- Presses a flat battery cell onto its floor, so that it stays put in a small aircraft yet slides out by hand.
- Heights are from the floor that the cell lies on.
- Cell: 17 mm wide, 6.5 to 7.4 mm thick, a soft pouch that nothing hard may dent. It slides in from the front.
- Seat: a cup above the cell, open downward. Its ceiling is at 10.6 mm and its rim at 7.8 mm. Inside it measures 9.5 mm across and 8.3 mm fore and aft at the rim, about 0.1 mm less at the ceiling.
- The fitted cell must resist a 3 N pull.
- Indoors, 10 to 30 °C; many cell changes.
- 1,000 a year.

The thickness range of 0.9 mm has to be taken up by something soft, so the pad is closed-cell EVA foam. Its profile is laser-cut from 10 mm sheet, and the sheet's thickness becomes the pad's width.

At 10 x 8.6 mm it is slightly larger than the cup and wedges there without glue. It is 5 mm high, so its free face hangs 5.6 mm above the floor. The cell then squeezes it by 0.9 to 1.8 mm, or 18 to 36%.

A 28° ramp, 1.9 mm high, faces the front. Even the thickest cell meets the ramp and not a square end. The flat behind it is 4.5 mm long. At about 140 kPa for 30% squeeze it presses with 0.14 x 4.5 x 10 = 6.3 N, and the ramp adds some. The hold on the thinnest cell needs a test.

The part in CadQuery (millimetres):

```python
"""Cell pad. A slice of foam with a ramp for the cell's nose, as cut: x runs aft, y up from the face that presses, z across."""

import math
import cadquery as cq

PAD_W = 10
PAD_L = 8.6
PAD_H = 5
PAD_RAMP, PAD_RAMP_H, PAD_HEEL = 28, 1.9, 0.5

ramp = PAD_RAMP_H / math.tan(math.radians(PAD_RAMP))
pad = (
    cq.Workplane("XY")
    .polyline([(0, PAD_RAMP_H), (ramp, 0), (PAD_L - PAD_HEEL, 0), (PAD_L, PAD_HEEL), (PAD_L, PAD_H), (0, PAD_H)])
    .close()
    .extrude(PAD_W)
)

result = pad
```
